Five circuit boards that run a display sit together on its back. Design what carries them; 300 a year.

Datum: the middle of the four display bosses, on their ends; x to the right seen from the front, z up. The bosses are 10 mm across, tapped M4, at (±290, ±66), and stand 7.5 mm off the display's flat back.

Boards, by centre and size in mm, each with M3 screws 4 mm in from its corners:
- power (-215, -53), 100 x 44
- backlight (-215, 42), 120 x 60
- amplifier (-70, 37), 96 x 64
- display (90, 22), 140 x 90
- touch (-40, -55), 170 x 44

They weigh under 0.5 kg together and need 6 mm from the seating face to their undersides. The amplifier sheds its heat forward through a soft pad, 25 mm square. A technician removes the whole set through an opening 644 x 443 mm, with a screwdriver from behind. Warm, dry air.

A flat sheet can carry all five boards and also spread the amplifier's heat, so the part is one laser-cut plate of 1 mm galvanised steel, 600 x 164 mm. It covers the bosses and the boards and passes the opening with room for hands.

A sheet this long and thin would drum and sag between the bosses. I bend a flange along the top and bottom edges, towards the display, 6.5 mm deep overall. It reaches 5.5 mm past the seating face, which leaves 2 mm to the display's back.

Twenty 4.2 mm holes take pressed-in M3 standoffs, flush in front, so the boards screw on from behind with no nuts to hold. Four 4.5 mm holes take the M4 screws. The sheet stays whole in front of the amplifier, where the pad rests.

The model, in OpenSCAD:

```openscad
// Controller plate.

$fn = 96;
eps = 0.01;

CLEAR_4 = 4.5;
STANDOFF_HOLE = 4.2;
TAIL_X = -40;
PCB_INSET = 4;
TRAY_T = 1;

// controller plate
SHELF_W = 600;
SHELF_H = 164;
SHELF_Z = 548;
SHELF_FLANGE = 6.5;
SHELF_SCREWS = [for (x = [-1, 1], z = [-1, 1]) [x * 290, SHELF_Z + z * 66]];

// x, z, length, width
SHELF_BOARDS = [
    [-215, 495, 100, 44],    // Power board
    [-215, 590, 120, 60],    // Backlight driver
    [-70, 585, 96, 64],      // Amplifier
    [90, 570, 140, 90],      // Display controller
    [TAIL_X, 493, 170, 44],  // Touch controller
];

function corner_holes(board) = [
    for (x = [-1, 1], z = [-1, 1])
        [board[0] + x * (board[2] / 2 - PCB_INSET),
         board[1] + z * (board[3] / 2 - PCB_INSET)]
];

SHELF_STANDOFFS = [for (board = SHELF_BOARDS) each corner_holes(board)];

// A block with its two corners at the high x side rounded.
module rounded(x0, x1, width, r) {
    hull() {
        translate([x0, -width / 2])
            square([x1 - r - x0, width]);
        for (s = [-1, 1])
            translate([x1 - r, s * (width / 2 - r)])
                circle(r);
    }
}

// The section of a bent sheet, the inside radius one thickness.
module folded(t) {
    difference() {
        rounded(t - SHELF_FLANGE, t, SHELF_H, 2 * t);
        rounded(t - SHELF_FLANGE - eps, 0, SHELF_H - 2 * t, t);
    }
}

// Round holes of one diameter through the plate, at their places across and up.
module holes(d, places) {
    for (p = places)
        translate([p[0], TRAY_T + eps, p[1] - SHELF_Z])
            rotate([90, 0, 0])
                cylinder(d = d, h = TRAY_T + 2 * eps);
}

difference() {
    rotate([90, 0, 90])
        linear_extrude(SHELF_W, center = true)
            folded(TRAY_T);
    holes(CLEAR_4, SHELF_SCREWS);
    holes(STANDOFF_HOLE, SHELF_STANDOFFS);
}
```
